- Three of these hang under a press cylinder, guide the cage on its ram, and catch it when there is no glass in the mould.
- Datum: flat underside of the cylinder's cover; distances downward.
- Cover: a lug 42 mm thick with a 16.5 mm hole for each rod, 205 mm from the ram's axis.
- Upper cage plate: plain bushes of 22 mm bore, which travel between 23 and 303 mm.
- Lower cage plate: 22.5 mm hole; its underside stops at 425 mm, on a buffer ring 45 mm outside, 23 mm inside and 6 mm thick.
- Load: 26.7 kN shared by the three, besides the blow at 250 mm/s.
- Warm, with some glass dust.
- 30 rods a year.

Each rod is a guide above and a tie bar below. Ground bright C45 bar suits both: the shank is 21.95 mm for the 22 mm bushes, and only the ends are turned.

The shank is 431 mm long between shoulders. The upper shoulder bears on the cover's underside, so a nut above the lug pulls the rod square. The M16 stud there is 62 mm long, for 42 mm of lug and the nut. The lower shoulder comes at 431 mm, where the 6 mm buffer ends, and a 26 mm stud takes a washer and lock nut to carry it.

The weakest place is the relief groove behind each thread, 13 mm across. A third of the load, 8.9 kN on 133 mm², is 67 MPa, which leaves room for the blow. The shank has no cross holes or flats, because the bushes run over most of it.

CAD program (OpenSCAD, mm):

```openscad
// Guide rod. A buffer on a thick washer at its foot stops the ram when there is no glass to do it. z = 0 at the lower shoulder, 431 mm under the cover, and z points up.

$fn = 96;

THREAD = 16;
PITCH = 2;
FIT = 0.05;
DISC_Z = 1500;
LUG_T = 42;
GUIDE_D = 22;
GUIDE_COLLAR_T = 6;
LOWER_Z = 1075;

GUIDE_FOOT = LOWER_Z - GUIDE_COLLAR_T;
GUIDE_STUDS = [GUIDE_COLLAR_T + 20, LUG_T + 20];

// A ground rod from z = 0 to length, with a threaded stud under it and one above.
module piston_rod(d, length, thread, pitch, under, over, edge = 0.5) {
    r = (d - FIT) / 2;
    t = thread / 2;
    lead = 0.7 * pitch;
    root = (thread - 1.5 * pitch) / 2;
    relief = 2 * pitch;

    rotate_extrude()
        polygon([
            [0, -under],
            [t - lead, -under],
            [t, -under + lead],
            [t, -relief],
            [root, -relief],
            [root, 0],
            [r - edge, 0],
            [r, edge],
            [r, length - edge],
            [r - edge, length],
            [root, length],
            [root, length + relief],
            [t, length + relief],
            [t, length + over - lead],
            [t - lead, length + over],
            [0, length + over]
        ]);
}

piston_rod(GUIDE_D, DISC_Z - GUIDE_FOOT, THREAD, PITCH, GUIDE_STUDS[0], GUIDE_STUDS[1]);
```
